Design the arm through which a small geared actuator swings a belly door by 90°. Take the hinge axis as datum. The actuator's shaft ends there in a 14 mm square, 12 mm long, and gives up to 45 N·m. With the door shut, its inner face lies 30 mm below the axis and is flat within a few millimetres; its exact curve is supplied. The door reaches from 46 mm on one side of the axis to 154 mm on the other, and the arm is bonded to it. A second arm, not part of this task, carries the door's other end. The place is open to spray and cold when the door is open. We need two arms a year.

Torque enters through a 14.05 mm square hole. At 45 N·m the pressure at its corners is about 57 MPa over 12 mm of length, which aluminium 6061-T6 bears easily. So the arm is 12 mm plate, as thick as the square is long.

The hub has a radius of 17 mm and leaves 7 mm of metal outside the square's corners. Below it the hub spreads into a bar 18 mm high that follows the door's curve. Bending in the bar is 45,000 / (12 × 18² / 6) = 69 MPa.

The bar runs from 34 mm on the short side of the hinge to 138 mm on the long one, which gives the glue 172 mm of length and stays inside the door's edges.

The outline is cut by laser. The square is then broached, because a loose one would hammer as the door moves.

CAD program (CadQuery, mm):

```python
"""Leg door driven arm."""

import math
import cadquery as cq

SKIN = 4
BOND = 0.05
LENGTH, NOSE_R, SEAM = 4600, 1800, 2550
RIM_Z = 1050
EDGE = 2.1  # half the thickness of every sharp edge
TAIL_BOW = 2.5  # power of the bowed tail edge
LENS = [(-0.5, 0.62), (-0.25, 0.9), (0, 1), (0.25, 0.9), (0.5, 0.62), (0.72, 0.3), (0.86, 0.135), (1, 0), (1.3, -0.27), (2, -0.9)]  # share of the radius, share of the height
CROWN = [(0, 0), (300, 170), (600, 375), (800, 490), (950, 543), (1200, 570), (1600, 572), (2800, 572), (3300, 590), (3900, 610), (4800, 610)]
HALF_X = [0, 200, 400, 600, 800, 1000, 1200, 1400, 1560, 1680, 1760, 1840, 1940, 2100, 2300, 2600]
GRID_X = [-x for x in HALF_X[:0:-1]] + HALF_X
GRID_Y = [-60, 160, 400, 650, 900, 1150, 1400, 1650, 1900, 2150, 2400, 2570, 2680, 2760, 2850, 2960, 3100, 3250, 3420, 3600, 3800, 4000, 4200, 4420, 4660]
LEADING = 2745
ROOT_CHORD = 1640
WEDGE, KNEE = 0.125, 0.6  # slope of the aerofoil's straight rear part, and where on the chord that begins
ARM_T = 12
LEG_SLOT = (-140, 68, 540, 1190)
LEG_HINGE_X, LEG_HINGE_Y, LEG_HINGE_UP = -90, (590, 1140), 34  # the stations of its two arms, and how far inside the belly it lies there
LEG_ARM_HIGH = 18
LEG_ARM_HUB = 17
GEARMOTOR_SQUARE = 14


def band(low, high, a, b):
    """The outline between the curves low(s) and high(s), from a to b."""
    count = max(round((b - a) / 30), 6)
    stations = [a + (b - a) * k / count for k in range(count + 1)]
    under, over = [(s, low(s)) for s in stations], [(s, high(s)) for s in stations[::-1]]
    return (
        cq.Workplane("XY")
        .moveTo(*under[0])
        .spline(under[1:], includeCurrent=True)
        .lineTo(*over[0])
        .spline(over[1:], includeCurrent=True)
        .close()
    )


def crossing(function, a, b):
    """Where the function changes its sign between a and b."""
    sign = function(a) > 0
    for _ in range(40):
        middle = (a + b) / 2
        a, b = (middle, b) if (function(middle) > 0) == sign else (a, middle)
    return (a + b) / 2


def interval(grid, value):
    """Index of the grid's interval that holds the value."""
    return min(max(sum(g <= value for g in grid) - 1, 0), len(grid) - 2)


def batten(rows):
    """A smooth curve through the rows of a table."""
    xs, ys = zip(*rows)
    h = [b - a for a, b in zip(xs, xs[1:])]
    bow, c, d = ([0.0] * len(xs) for _ in range(3))
    for i in range(1, len(h)):
        w = 2 * (h[i - 1] + h[i]) - h[i - 1] * c[i - 1]
        c[i], d[i] = h[i] / w, (6 * ((ys[i + 1] - ys[i]) / h[i] - (ys[i] - ys[i - 1]) / h[i - 1]) - h[i - 1] * d[i - 1]) / w
    for i in range(len(h) - 1, 0, -1):
        bow[i] = d[i] - c[i] * bow[i + 1]

    def at(x):
        i = interval(xs, x)
        t = (x - xs[i]) / h[i]
        return (1 - t) * ys[i] + t * ys[i + 1] + (((1 - t) ** 3 - (1 - t)) * bow[i] + (t ** 3 - t) * bow[i + 1]) * h[i] ** 2 / 6
    return at


lens, crown = batten(LENS), batten(CROWN)


def tail_edge(x):
    return LENGTH - (LENGTH - LEADING - ROOT_CHORD) * (abs(x) / SEAM) ** TAIL_BOW


def aerofoil(share):
    """Height over the chord as a share of it: a cubic nose that runs into a straight wedge."""
    if share < 0:
        return share * WEDGE * (3 / KNEE - 1)
    return WEDGE * (1 - share - (max(KNEE - share, 0) / KNEE) ** 3)


def swell(x, y):
    """Depth of the body under its rim: the lens blended into the wing's centre section."""
    ahead, chord = tail_edge(x) - y, tail_edge(x) - LEADING
    if ahead < 0:
        return -swell(x, y + 2 * ahead)
    body = lens(math.hypot(x, min(y - NOSE_R, 0)) / NOSE_R) * crown(ahead)
    wing = chord * aerofoil((y - LEADING) / chord)
    return (body ** 3 + wing ** 3) ** (1 / 3) if min(body, wing) > 0 else max(body, wing)


def halved(grid):
    return sorted(grid + [(a + b) / 2 for a, b in zip(grid, grid[1:])])


def faired(heights, grid):
    """Poles of parabolas that follow the heights, and meet without a kink at the grid's lines."""
    poles = list(heights)
    for i in range(1, len(poles), 2):
        poles[i] = 2 * heights[i] - (heights[i - 1] + heights[i + 1]) / 2
    for k in range(1, len(grid) - 1):
        a, b = grid[k] - grid[k - 1], grid[k + 1] - grid[k]
        poles[2 * k] = (b * poles[2 * k - 1] + a * poles[2 * k + 1]) / (a + b)
    return poles


# Poles of the lower outer surface, [y][x]
columns = [faired([RIM_Z - (EDGE + swell(x, y)) for y in halved(GRID_Y)], GRID_Y) for x in halved(GRID_X)]
net = [faired(row, GRID_X) for row in zip(*columns)]


def skin(x, y, depth=0):
    """Height of the lower outer surface, or of a layer at that depth inside it."""
    spans = []
    for grid, value in ((GRID_X, x), (GRID_Y, y)):
        k = interval(grid, value)
        t = (value - grid[k]) / (grid[k + 1] - grid[k])
        spans.append(list(enumerate(((1 - t) ** 2, 2 * t * (1 - t), t * t), 2 * k)))
    return sum(u * v * net[j][i] for i, u in spans[0] for j, v in spans[1]) + depth


def leg_hinge():
    """The leg door's hinge at its driven, rear arm: z aft along it, y out of the belly."""
    front, back = (cq.Vector(LEG_HINGE_X, y, skin(LEG_HINGE_X, y)) for y in LEG_HINGE_Y)
    hinge = cq.Plane(origin=back, xDir=(1, 0, 0), normal=back - front)
    hinge.setOrigin2d(0, -LEG_HINGE_UP)
    return hinge


place = leg_hinge()


def reach(x, z):
    """How far out of the hinge the door's inner face lies."""
    def gap(y):
        p = place.toWorldCoords((x, y, z))
        return p.z - skin(p.x, p.y, SKIN + BOND)
    return crossing(gap, 0, 2 * LEG_HINGE_UP)


def door(x):
    return min(reach(x, k * ARM_T / 2) for k in (-1, 0, 1))


arm = band(lambda x: door(x) - LEG_ARM_HIGH, door, -2 * LEG_ARM_HUB, LEG_SLOT[1] - LEG_HINGE_X - 20).extrude(ARM_T / 2, both=True)

# The hub's flanks run tangentially from its round into the arm
flank_x, flank_y = 1.5 * LEG_ARM_HUB, door(0) - 8
turn = math.atan2(flank_y, flank_x) - math.acos(LEG_ARM_HUB / math.hypot(flank_x, flank_y))
touch_x, touch_y = LEG_ARM_HUB * math.cos(turn), LEG_ARM_HUB * math.sin(turn)
hub = (
    cq.Workplane("XY")
    .moveTo(touch_x, touch_y)
    .lineTo(flank_x, flank_y)
    .lineTo(-flank_x, flank_y)
    .lineTo(-touch_x, touch_y)
    .threePointArc((0, -LEG_ARM_HUB), (touch_x, touch_y))
    .close()
    .extrude(ARM_T / 2, both=True)
)

square = cq.Workplane("XY").box(GEARMOTOR_SQUARE + 0.05, GEARMOTOR_SQUARE + 0.05, 2 * ARM_T)

result = arm.union(hub).cut(square)
```
